A machine's control console stands on the floor by itself, and this is the upright that carries it.

Below is a round steel base, bolted down, with its top face 12 mm above the floor. Above is a 5 mm steel plate whose underside is at 915 mm. It has a 60 mm opening in the middle, on the upright's axis, and the console sits on it. The upright is joined to both for good.

A 12 mm cable and a 5 mm data lead come along the floor from behind. They must get inside near the bottom, through a rubber grommet made for a 25 mm hole, and go up through the 60 mm opening.

An operator may lean on the console with 300 N sideways, about 1030 mm above the floor. Indoor workshop, 50 a year.

The cables run inside, so the upright is a tube, and it has to surround the 60 mm opening above. I take a 114.3 x 3 tube in S235, sawn to 903 mm and welded at both ends.

Strength would allow less. The lean gives 300 x 1018 = 305,000 N mm at the foot, and the tube's section modulus is 28,400 mm³, so 11 MPa; even four times that at the edge of the cable hole would be harmless. The diameter pays at the top instead: a weld ring of 114 mm spreads a leaning hand's load over a plate only 5 mm thick.

One 25 mm hole goes through the rear wall, 40 mm above the floor. That is low enough for the cables to rise gently from the floor and leaves 15 mm of whole tube between the hole and the base weld. The front stays closed. Post, base and top plate are powder coated together after welding.

The part in CadQuery (millimetres):

```python
"""Console post."""

import cadquery as cq

CONSOLE_Z = 920
POST_D, POST_WALL, POST_WAY_D, POST_WAY_Z = 114.3, 3, 25, 40
STAND_T = 12
CONSOLE_PLATE_T = 5

piece = (
    cq.Workplane("XY", origin=(0, 0, STAND_T))
    .circle(POST_D / 2)
    .circle(POST_D / 2 - POST_WALL)
    .extrude(CONSOLE_Z - CONSOLE_PLATE_T - STAND_T)
)
way = (
    cq.Workplane("XZ", origin=(0, 0, POST_WAY_Z))
    .circle(POST_WAY_D / 2)
    .extrude(-POST_D)
)

result = piece.cut(way)
```
